- Closes the electronics bay in a robot's cast frame and carries what is inside, so that all of it comes out together.
- Datum: centre of the bay. The opening is 208 by 146 mm, in a machined face of 252 by 190 mm. An O-ring lies in the face, 6 mm outside the opening.
- Ten M6 threads in the face: at ±111, ±80; at ±38, ±87; and at ±118, 0.
- Board A: 140 by 76 mm, holes at 130 by 66 mm. Board B: 170 by 50 mm, holes at 160 by 40 mm. Both stand on M3 standoffs.
- Board B carries six M12 push buttons in a row, 24 mm apart and 12 mm off its long middle line. They are pressed from outside.
- Battery: 36 by 56 mm, two M3 screws 68 mm apart.
- Dust and weld fume outside. 300 a year.

A flat plate is enough, since the seal's groove is in the frame. It is laser-cut from 3 mm S235, 250 by 188 mm with 22 mm corners, and powder coated.

The ten fixing holes all fall outside the O-ring, so dust that gets past a screw does not reach the boards.

Board B takes one long side of the opening, which puts the buttons in a row 52 mm from the centre. Board A takes the other side with a 4 mm gap, moved 20 mm along so that the battery fits at its end.

Ten M3 threads are tapped straight into the sheet for the standoffs and the battery. At 3 mm they have six turns, which suits such light parts, and they add no screw heads outside. The button holes are 12.5 mm. That gives the six buttons, soldered to one board, a little play to enter together.

CAD program (build123d, mm):

```python
"""Bay cover."""

import math
from typing import NamedTuple
from build123d import *

STOCK = 4
GROOVE_W = 3
GROOVE_H = 2
PITCH = {3: 0.5, 4: 0.7, 5: 0.8, 6: 1, 8: 1.25, 10: 1.5, 12: 1.75, 16: 2, 20: 2.5, 24: 3}
CLEAR = {3: 3.4, 4: 4.5, 5: 5.5, 6: 6.6, 8: 9, 10: 11, 12: 13.5, 16: 17.5, 20: 22, 24: 25}
HEAD_D = {3: 5.5, 4: 7, 5: 8.5, 6: 10, 8: 13, 10: 16, 12: 18, 16: 24, 20: 30, 24: 46}  # ISO 4762; M24: over the washer
PIN_FLOAT = 0.5
WAYS = {"+X": (1, 0, 0), "-X": (-1, 0, 0), "+Y": (0, 1, 0), "-Y": (0, -1, 0), "+Z": (0, 0, 1), "-Z": (0, 0, -1)}
CENTRE = ((0, 0),)
UP = (Align.CENTER, Align.CENTER, Align.MIN)
CUT = Mode.SUBTRACT


def facing(way, x=0, y=0, z=0, turn=0):
    """The plane through a point whose normal looks that way, turned about it."""
    plane = Plane((x, y, z), x_dir=WAYS["+Y" if way[1] == "X" else "+X"], z_dir=WAYS[way])
    return Plane(plane.location * Rot(0, 0, turn))


def polar(r, angle, about=(0, 0)):
    return about[0] + r * math.cos(math.radians(angle)), about[1] + r * math.sin(math.radians(angle))


def ring(d, count, first=0, about=(0, 0)):
    return tuple(polar(d / 2, first + 360 * k / count, about) for k in range(count))


def corners(w, h, x=0, y=0):
    return tuple((x + u * w / 2, y + v * h / 2) for u, v in ((1, 1), (-1, 1), (-1, -1), (1, -1)))


def outline(circles):
    """The face that a taut band wraps round circles, given anticlockwise."""
    with BuildSketch() as sketch:
        if len(circles) == 1:
            with Locations(circles[0][:2]):
                Circle(circles[0][2])
        else:
            pairs = list(zip(circles, circles[1:] + circles[:1]))
            out = [math.degrees(math.atan2(b[1] - a[1], b[0] - a[0]) - math.acos((a[2] - b[2]) / math.dist(a[:2], b[:2]))) for a, b in pairs]
            with BuildLine():
                for k, (a, b) in enumerate(pairs):
                    middle = out[k - 1] + (out[k] - out[k - 1]) % 360 / 2
                    ThreePointArc(*(polar(a[2], angle, a) for angle in (out[k - 1], middle, out[k])))
                    Line(polar(a[2], out[k], a), polar(b[2], out[k], b))
            make_face()
    face = sketch.face()
    return face if face.normal_at().Z > 0 else -face


class Flat(NamedTuple):
    """An open joint face, w by h."""
    name: str
    on: Plane
    w: float
    h: float
    at: tuple = CENTRE


class Groove(NamedTuple):
    """For an O-ring in a joint face, along the rim of `path`."""
    name: str
    on: Plane
    path: Face
    at: tuple = CENTRE


class Slot(NamedTuple):
    """A reamed hole `w` across, milled longer by PIN_FLOAT each way along the plane's x."""
    name: str
    on: Plane
    w: float
    depth: float
    at: tuple = CENTRE


class Holes(NamedTuple):
    """kind: drill, ream, flat (a counterbore) or tap. `depth` is that of the full diameter or thread."""
    name: str
    on: Plane
    at: tuple
    d: float
    depth: float
    kind: str = "drill"
    through: bool = False
    over: float = 0.5
    fine: float = 0

    @property
    def pitch(self):
        return self.fine or PITCH[self.d]

    @property
    def drill(self):
        return {"tap": lambda: round(self.d - self.pitch + 0.01, 1), "ream": lambda: self.d - (0.2 if self.d <= 13 else 0.5)}.get(self.kind, lambda: self.d)()

    @property
    def drilled(self):
        return self.depth + (2 * self.pitch if self.kind == "tap" else 0.5 if self.kind == "ream" else 0)

    def section(self):
        r, c = self.d / 2, self.drill / 2
        if self.through or self.kind == "flat":
            return [(0, self.over), (r, self.over), (r, -self.depth), (0, -self.depth)]
        if self.kind == "tap":
            return [(0, self.over), (r, self.over), (r, -self.depth), (c, -self.depth), (c, -self.drilled), (0, -self.drilled - 0.6 * c)]
        return [(0, self.over), (r, self.over), (r, -self.drilled), (0, -self.drilled - 0.6 * r)]

    def from_behind(self):
        return flipped(self, -self.depth)


def flipped(feature, offset=0):
    """The same points, on the plane at that offset that looks the other way."""
    on = feature.on.offset(offset)
    return feature._replace(on=Plane(on.origin, x_dir=on.x_dir, z_dir=-on.z_dir), at=tuple((x, -y) for x, y in feature.at))


class Bolts(NamedTuple):
    """Screws across a joint face, whose normal looks toward their heads; `sink` is the counterbore's depth."""
    name: str
    on: Plane
    at: tuple
    m: int
    length: int
    grip: float
    sink: float = 0
    washer: float = 0

    def clearance(self):
        return Holes(self.name, self.on.offset(self.grip), self.at, CLEAR[self.m], self.grip, through=True)

    def counterbore(self):
        return Holes(self.name, self.on.offset(self.grip + self.sink), self.at, HEAD_D[self.m] + 2, self.sink, "flat")

    def passage(self):
        return [self.counterbore(), self.clearance()] if self.sink else [self.clearance()]

    def tapped(self, wall=0):
        return Holes(self.name, self.on, self.at, self.m, wall or math.ceil(self.length - self.grip - self.washer + 1.5 * PITCH[self.m]), "tap", bool(wall))


class Sheet(NamedTuple):
    """A blank: corners (x, y, radius), holes (x, y, d), windows (x, y, w, h, radius), and bends (x, degrees) across it, of radius t."""
    t: float
    rim: tuple
    holes: tuple = ()
    windows: tuple = ()
    bends: tuple = ()
    k: float = 0.38
    cutouts: tuple = ()  # windows given by their corners

    def allowance(self, angle):
        return math.radians(abs(angle)) * self.t * (1 + self.k)

    @property
    def bend_start(self):
        return self.bends[0][0] - self.allowance(self.bends[0][1]) / 2


def sized(points, d):
    return tuple((x, y, d) for x, y in points)


BAY_X, BAY_Y, BAY_Z, BAY_W, BAY_H = 246, 164, 528, 252, 190  # the boards' bay
BAY_ON = facing("+Y", BAY_X, BAY_Y, BAY_Z)
BAY_BOLTS = Bolts("cover screws", BAY_ON, corners(BAY_W - 30, BAY_H - 30) + corners(76, BAY_H - 16) + ring(BAY_W - 16, 2), 6, 12, 3)
MEASURING_BOARD, MEASURING_AT = (140, 76), (-20, 27)
RELEASE_BOARD, RELEASE_AT = (170, 50), (0, -40)
BOARD_EDGE = 5
BUTTONS = tuple((24 * k - 60, -12) for k in range(6))
BUTTON_M = 12
BATTERY_AT = (74, 27)


def board_holes(size, at=(0, 0)):
    return corners(size[0] - 2 * BOARD_EDGE, size[1] - 2 * BOARD_EDGE, *at)


STANDOFFS = board_holes(MEASURING_BOARD, MEASURING_AT) + board_holes(RELEASE_BOARD, RELEASE_AT)
BUTTONS_AT = tuple((x + RELEASE_AT[0], y + RELEASE_AT[1]) for x, y in BUTTONS)
BATTERY_BOLTS = flipped(Bolts("battery screws", Plane.XY, ring(68, 2, 90, BATTERY_AT), 3, 8, 5))
BAY_COVER = Sheet(BAY_BOLTS.grip, sized(corners(BAY_W - 2, BAY_H - 2), 22), sized(BAY_BOLTS.at, CLEAR[6]))


def polygon(points, on=Plane.XY):
    """A face through corners (u, v), rounded where a corner has a radius as well."""
    with BuildSketch() as sketch:
        Polygon(*(p[:2] for p in points), align=None)
        for p in points:
            if len(p) > 2:
                fillet(sketch.vertices().sort_by_distance((*p[:2], 0))[0], p[2])
    face = sketch.face()
    return on * (face if face.normal_at().Z > 0 else -face)


def turned(profile, on=Plane.XY, mode=Mode.ADD):
    """Revolves (radius, height) about the plane's normal."""
    return revolve(polygon(profile, Plane(on.location * Plane.XZ.location)), Axis(on.origin, on.z_dir), mode=mode)


def machine(*cuts):
    tools = []
    for cut in cuts:
        with BuildPart() as tool:
            if isinstance(cut, Flat):
                Box(cut.w, cut.h, STOCK + 2, align=UP)
            elif isinstance(cut, Groove):
                outer, inner = (Face(cut.path.outer_wire().offset_2d(side * GROOVE_W / 2)) for side in (1, -1))
                extrude(outer - inner, GROOVE_H, dir=WAYS["-Z"])
            elif isinstance(cut, Slot):
                extrude(outline(sized(ring(2 * PIN_FLOAT, 2), cut.w / 2)), cut.depth, dir=WAYS["-Z"])
            else:
                turned(cut.section())
        tools += [cut.on.location * Pos(*at) * tool.solid() for at in cut.at]
    if tools:
        add(tools, mode=CUT)


def blank(sheet):
    with BuildSketch() as flat:
        add(polygon(sheet.rim))
        for x, y, d in sheet.holes:
            with Locations((x, y)):
                Circle(d / 2, mode=CUT)
        for x, y, w, h, r in sheet.windows:
            with Locations((x, y)):
                RectangleRounded(w, h, r, mode=CUT)
        for cutout in sheet.cutouts:
            add(polygon(cutout), mode=CUT)
    return flat.sketch


def folded(sheet, *cuts):
    """Sheet metal: the blank lies on z = 0 up to its first bend, and each flange follows its bend."""
    rest, place = blank(sheet), Location()
    with BuildPart() as piece:
        for x, angle in sheet.bends:
            allowance = sheet.allowance(angle)
            start, centre = x - allowance / 2, 2 * sheet.t if angle > 0 else -sheet.t
            flange = extrude(split(rest, Plane.YZ.offset(start), Keep.BOTTOM, mode=Mode.PRIVATE).faces(), sheet.t, dir=(0, 0, 1), mode=Mode.PRIVATE)
            bend = revolve(flange.faces().sort_by(Axis.X)[-1], Axis((start, 0, centre), (0, -angle, 0)), abs(angle), mode=Mode.PRIVATE)
            add([place * flange, place * bend])
            rest = split(rest, Plane.YZ.offset(start + allowance), mode=Mode.PRIVATE)
            place *= Pos(start, 0, centre) * Rot(0, -angle, 0) * Pos(-start - allowance, 0, -centre)
        add(place * extrude(rest.faces(), sheet.t, dir=(0, 0, 1), mode=Mode.PRIVATE))
        machine(*cuts)
    return piece.part


def tapped(sheet, name, at, m, fine=0):
    return Holes(name, Plane.XY.offset(sheet.t), at, m, sheet.t, "tap", True, fine=fine)


def drilled(sheet, name, at, d, kind="drill"):
    return Holes(name, Plane.XY.offset(sheet.t), at, d, sheet.t, kind, True)


BAY_COVER_HOLES = [tapped(BAY_COVER, "standoffs and battery", STANDOFFS + flipped(BATTERY_BOLTS).at, 3), drilled(BAY_COVER, "buttons", BUTTONS_AT, BUTTON_M + 0.5)]

result = folded(BAY_COVER, *BAY_COVER_HOLES)
```
